Insulating base for the negative busbar of a 500 V DC combiner box. It sits on an earthed steel plate. Datum: the plate's face under the middle of the bar, with y along the bar.

- Bar: brass, 12.7 square, 42 long, clamp screws from above. Its wire holes lie 9.5 above the plate; the widest is 6.5.
- Four 2.5 mm² wires enter from the left at y = ±8.5 and ±17.
- One 16 mm² wire enters from the right at y = 0. Its bare ferrule is 18 long and 6.2 across, with a collar wider than 8. It must reach 3.5 past the bar's middle.
- Two M3 screws at x = 14.5, y = ±15.5.
- A snap-on cover comes down to 15 above the plate. It has windows 6.6 x 2.2 in both long sides, centred at 18.5.

Keep bare metal 5.5 clear of the plate through air, and out of reach of fingers. The material must not feed a flame. 4,000 a year.

Polycarbonate of flame class V0 insulates and is tough enough for snaps. At this size an injection mould with two slides is affordable.

The base is an open box, 16.6 x 46.2 at the foot and 22 mm high. Its walls are 1.8 mm thick at the foot and, with 0.6 degrees of draft on both faces, 1.4 mm at the rim. The bar drops into a 13 x 42.6 pocket, which keeps it from turning when screws are tightened. It lies on two ribs, 5 mm above the plate, with a closed 2.5 mm floor below.

Tubes guide the wires and keep fingers off. The right one ends at x = 14.5, where the ferrule's collar stops: 18 - 14.5 = 3.5 mm past the middle. Its 7.8 mm bore passes the barrel but not the collar. The bare ferrule lies at least 9.5 - 3.25 = 6.2 mm above the plate. The left side has a fifth, blind tube.

Two 4 mm thick ears take the screws. Barbs with 30 degree slopes both ways hold the cover, yet let it be pulled off.

The model, in build123d:

```python
"""Block base."""

from build123d import *

BLOCK_WALL = 1.8
BLOCK_FLOOR = 2.5
BLOCK_H = 22
DRAFT = 0.6
BAR, BAR_L, WAY_Z = 12.7, 42, 9.5
BAR_Z, RIB_T, RIB_PITCH = 5, 1.1, 8.6  # the bar lies on ribs, which keep the link's bare ferrule 6 from the earthed plate
WAY_PITCH, TUBE_X = 8.5, 15.5
LINK_TUBE_X = 14.5  # the link's ferrule, DIN 46228-4 16 x 18, stops here with its collar; its 6.2 barrel reaches past the screw
STRING_WAYS = [n * WAY_PITCH for n in (2, 1, -1, -2)]
POCKET = (BAR + 0.3, BAR_L + 0.6)
BLOCK = (POCKET[0] + 2 * BLOCK_WALL, POCKET[1] + 2 * BLOCK_WALL)
EARS = [(14.5, 15.5), (14.5, -15.5)]
EAR_T, EAR_HOLE = 4, 3.4
BARB_Z = 18.5
BARB_L = 6
BARB_H = 0.45
BARB_SLOPE = 30
UP = (Align.CENTER, Align.CENTER, Align.MIN)
CUT = Mode.SUBTRACT


def block_pocket():
    with BuildPart() as pocket:
        with BuildSketch(Plane.XY.offset(BLOCK_FLOOR)):
            Rectangle(*POCKET)
        extrude(amount=BLOCK_H, taper=-DRAFT)
        with BuildSketch(Plane.XY.offset(BLOCK_FLOOR)):  # ribs under the bar
            with GridLocations(RIB_PITCH, 0, 2, 1):
                Rectangle(RIB_T, BLOCK[1])
        extrude(amount=BAR_Z - BLOCK_FLOOR, taper=DRAFT, mode=CUT)
    return pocket.part


with BuildPart() as base:
    with BuildSketch():
        RectangleRounded(*BLOCK, 1)
    extrude(amount=BLOCK_H, taper=DRAFT)
    fillet(base.edges().group_by(Axis.Z)[-1], 0.5)
    with BuildSketch():
        for x, y in EARS:
            SlotCenterPoint((BLOCK[0] / 2, y), (x, y), 8)
    extrude(amount=EAR_T, taper=1)
    with Locations(*EARS):
        Cylinder(EAR_HOLE / 2, EAR_T, align=UP, mode=CUT)
    for mouth, tubes, outside, ways, bore in (-TUBE_X, STRING_WAYS + [0], 10.4, STRING_WAYS, 6), (LINK_TUBE_X, [0], 10, [0], 7.8):
        for y in tubes:
            with BuildSketch(Plane((mouth, y, WAY_Z), z_dir=(-mouth, 0, 0))):
                Circle(outside / 2)
            extrude(amount=abs(mouth) - BAR / 2, taper=-1)
        for y in ways:
            with BuildSketch(Plane((mouth, y, WAY_Z), z_dir=(-mouth, 0, 0))):
                Circle(bore / 2)
            extrude(amount=abs(mouth) - BAR / 2, taper=DRAFT, mode=CUT)
    with BuildSketch(Plane((-TUBE_X, 0, WAY_Z), z_dir=(1, 0, 0))):  # the middle tube is blind
        Circle(3)
    extrude(amount=TUBE_X - BLOCK[0] / 2, taper=DRAFT, mode=CUT)
    with BuildSketch(Plane.XZ):  # barbs that slope both ways, so that fingers pull the cover off
        with Locations((BLOCK[0] / 2, BARB_Z)):
            Trapezoid(3.6, 2 * BARB_H, BARB_SLOPE, rotation=-90)
        mirror(about=Plane.YZ)
    extrude(amount=BARB_L / 2, both=True)
    add(block_pocket(), mode=CUT)

result = base.part
```
